Design the arm that carries a turning wrist and a 3 kg suction tool down into a mould, on 300 robots a year. The lower end moves between 700 mm above the platen and 10 below. The drive gear meshes at 830 mm and the lower of two guide blocks stands at 743. Relative to the arm's axis, a size 20 rail lies on the left, centred 1 mm to the rear; a 15 mm square rack lies at the back and is screwed sideways. A cable chain ends on the front, 5 mm left of the axis and about 500 mm up, and its three 4 mm lines should continue inside the arm down to the wrist. A flag for the arm-up switch is held on the right side by two M3 screws, 205 and 295 mm up. Peak drive force is 1,090 N. Kicking puts about 30 N sideways on wrist and tool, whose common centre of mass hangs about 190 mm under the lower end.

Stiffness under the sideways kick shapes the section. It is 50 mm deep in that direction and 40 wide, with about 215,000 mm⁴, so 30 N at the lower end bends it by 30 · 753³ / (3 · 70,000 · 215,000) = 0.28 mm. The load's lever of 190 mm below that end adds 30 · 190 · 753² / (2 · 70,000 · 215,000) = 0.11 mm, which makes 0.39 mm.

The length follows from the gear: 830 + 10 mm, plus 20 mm of spare rack, makes 860.

I extrude it in 6063, which forms the hollow, the rack's rib and the lip that hides 10 of the rail's 17.5 mm from the front, at no machining cost. The arm weighs about 2.1 kg. Rail and rack seats are then milled in one set-up. Behind the rail 10 mm of metal takes its M5 threads.

The lines enter through a 15 mm hole in the front at 479 mm, just under the chain's end, run down the 16 x 32 mm hollow, and leave through the side at 52 mm. Three M5 threads in each end hold head and wrist.

CAD program (CadQuery, mm):

```python
"""Product arm."""

import math
import cadquery as cq

PITCH = {4: 0.7, 5: 0.8}
MODULE = 2
TOOTH_PITCH = math.pi * MODULE
RACKS = {"lift": dict(teeth=121, screw=4, back=5, step=100)}
GUIDES = {"20 short": dict(rail=20, screw=5)}
RAIL_PITCH, RAIL_END, SHOULDER_H, SEAT_STOCK = 60, 20, 3, 0.5  # rails and racks lie on milled seats, against a shoulder
SLIDES = {"product": dict(guide="20 short", rail=1)}
ARM_W = 40
ARM_SEAT = -10
ARM_LIP = 3
RACK_SEAT_Y = 15
RACK_SEAT_X = 5
ARMS = {"product": dict(length=860, front=-25, rib=(20, 25), void=(0, 16, -21, 11), wall=4, ends=[(-5, -17), (-5, 8), (12.5, 18)], flag=250)}
ARM_RAIL_Z = 10
FLAG_SCREWS = 45
FRONT_SCREWS = [(-7.5, z) for z in (345, 460)]
ARM_PLUG_Z, ARM_INLET_Z, ARM_OUTLET_Z, ARM_HOLE = 23, 479, 52, 15
NARROW = dict(holes=[(20, 0), (36, 0)])
LIFT_CHAIN_X = -5
LIFT_CHAIN_Z = (56, 535)


def block(x, y, z):
    """A box between two values on each axis."""
    return cq.Workplane().box(x[1] - x[0], y[1] - y[0], z[1] - z[0], centered=False).translate((x[0], y[0], z[0]))


def both(half):
    return -half, half


def drill(body, face, points, d, depth):
    """Blind holes from a workplane whose normal points out of the body."""
    return body.cut(face.pushPoints(points).circle(d / 2).extrude(-depth))


def tap(body, face, points, size, depth):
    """A blind thread, with its core hole three pitches deeper."""
    body = drill(body, face, points, size, depth)
    return drill(body, face, points, round(size - PITCH[size], 1), depth + 3 * PITCH[size])


def rail_holes(length):
    count = (length - 2 * RAIL_END) // RAIL_PITCH
    return [(length - count * RAIL_PITCH) // 2 + i * RAIL_PITCH for i in range(count + 1)]


def rack_holes(kind):
    length, step = RACKS[kind]["teeth"] * TOOTH_PITCH, RACKS[kind]["step"]
    count = int((length - 40) // step)
    return [round((length - count * step) / 2) + i * step for i in range(count + 1)]


def arm_rail_length(arm):
    return ARMS[arm]["length"] - ARM_RAIL_Z


def arm_rack_z(arm):
    return ARMS[arm]["length"] - math.ceil(RACKS["lift"]["teeth"] * TOOTH_PITCH)


def arm_extrusion(arm):
    """The extrusion before its seats are milled: a lip in front hides part of the rail, a rib behind takes the rack's screws."""
    a = ARMS[arm]
    half, front, rib, seat, side, back = ARM_W / 2, a["front"], a["rib"], ARM_SEAT - SHOULDER_H, RACK_SEAT_X - SEAT_STOCK, RACK_SEAT_Y + SEAT_STOCK
    void = block(a["void"][:2], a["void"][2:], (0, a["length"])).edges("|Z").fillet(2)
    return (
        cq.Workplane("XY")
        .polyline([(-half, front), (half, front), rib, (side, rib[1]), (side, back), (seat, back), (seat, front + ARM_LIP), (-half, front + ARM_LIP)])
        .close()
        .extrude(a["length"])
        .edges("|Z and (<Y or (>X and >Y))")
        .fillet(1)
        .cut(void)
    )


def rail_shoulder(arm):
    return SLIDES[arm]["rail"] - GUIDES[SLIDES[arm]["guide"]]["rail"] / 2


arm = "product"

a, size = ARMS[arm], GUIDES[SLIDES[arm]["guide"]]["screw"]
inside, whole = sum(a["void"][:2]) / 2, (0, a["length"])

rail_seat = cq.Workplane("ZY", origin=(ARM_SEAT, 0, 0))
rack_seat = cq.Workplane("ZY", origin=(RACK_SEAT_X, 0, 0))
bottom = cq.Workplane("YX")
top = cq.Workplane("XY", origin=(0, 0, a["length"]))
flank = cq.Workplane("YZ", origin=(ARM_W / 2, 0, 0))
front = cq.Workplane("XZ", origin=(0, a["front"], 0))

bar = arm_extrusion(arm)
bar = bar.cut(block((-ARM_W, ARM_SEAT), (rail_shoulder(arm), ARM_W), whole))
bar = bar.cut(block((-ARM_W, RACK_SEAT_X), (RACK_SEAT_Y, ARM_W), whole))
bar = drill(bar, rail_seat, [(ARM_RAIL_Z + s, SLIDES[arm]["rail"]) for s in rail_holes(arm_rail_length(arm))], size, a["void"][0] - ARM_SEAT)
bar = drill(bar, rack_seat, [(arm_rack_z(arm) + s, RACK_SEAT_Y + RACKS["lift"]["back"]) for s in rack_holes("lift")], RACKS["lift"]["screw"], a["rib"][0] - RACK_SEAT_X)
bar = tap(bar, bottom, [(y, x) for x, y in a["ends"]], 5, 16)
bar = tap(bar, top, a["ends"], 5, 16)
bar = drill(bar, flank, [(0, a["flag"] + z) for z in both(FLAG_SCREWS)], 3, a["wall"])
bar = drill(bar, flank, [(sum(a["void"][2:]) / 2, ARM_OUTLET_Z)], ARM_HOLE, ARM_W / 2 - a["void"][1] + 1)
bar = drill(bar, front, [(inside, z) for z in (ARM_PLUG_Z, ARM_INLET_Z)], ARM_HOLE, 6)
bar = tap(bar, front, FRONT_SCREWS + [(LIFT_CHAIN_X, LIFT_CHAIN_Z[1] - s) for s, _ in NARROW["holes"]], 4, 9)

result = bar
```
